A robot's column must turn a little more than one full turn and then meet a hard stop. A buffer on the column pushes this loose part along a pocket in the fixed base until the pocket ends.

Heights are from the pocket's floor.

- Pocket: 214 mm long, 50.4 wide, 20 deep, with 11 mm corner radii.
- A cover 12 mm thick closes it, with a slot 188 x 32 mm along the middle.
- Buffer: 80 mm across, from 43 to 83 mm high, moving on a 270 mm radius over the pocket's middle.
- From either side, the buffer's centre must pass the pocket's middle by at least 10 mm before it stops.
- Underside of the column: 83 mm high.
- Worst push: 12 kN m at the column's axis.
- Slurry and grit; 60 a year.

The push is 12 / 0.27 = 44 kN, so the part needs a foot that the cover holds down and a horn that stands up through the slot.

A foot 70 mm long leaves (214 - 70) / 2 = 72 mm of travel each way. With a horn 40 mm long and a buffer radius of 40, the buffer's centre ends 72 - 20 - 40 = 12 mm past the middle, as required. The foot meets the pocket's end before the horn meets the slot's.

The horn is 30 mm wide and 75 high, so it overlaps the buffer by 32 mm and clears the column by 8. The push acts about 39 mm over the foot: 44,000 x 39 / (30 x 40² / 6) = 215 N/mm². C45 carries that; plain S235 would have no reserve.

It is milled from the block and zinc-plated. The foot is 50 x 19.8 mm, which leaves 0.4 mm of play across and 0.2 in height.

The part in FreeCAD (millimetres):

```python
"""Stop dog."""

import FreeCAD as App
import Part
from FreeCAD import Vector


def rounded_box(width, depth, radius, x=0, y=0):
    arcs = []
    for k, (i, j) in enumerate(((1, 1), (-1, 1), (-1, -1), (1, -1))):
        centre = Vector(x + i * (width / 2 - radius), y + j * (depth / 2 - radius), 0)
        arcs.append(Part.makeCircle(radius, centre, Vector(0, 0, 1), 90 * k, 90 * (k + 1)))
    edges = []
    for arc, following in zip(arcs, arcs[1:] + arcs[:1]):
        side = Part.LineSegment(arc.Vertexes[-1].Point, following.Vertexes[0].Point)
        edges += [arc, side.toShape()]
    return Part.Face(Part.Wire(edges))


DOG_FOOT = (70, 50, 20)
DOG_HORN = (40, 30, 75)
DOG_PLAY = 0.4


def dog_outlines():
    """Of its foot and of its horn."""
    return rounded_box(*DOG_FOOT[:2], 11), rounded_box(*DOG_HORN[:2], 3)


foot, horn = dog_outlines()
dog = foot.extrude(Vector(0, 0, DOG_FOOT[2] - DOG_PLAY / 2))
dog = dog.fuse(horn.extrude(Vector(0, 0, DOG_HORN[2]))).removeSplitter()

result = dog
Part.show(result)
```
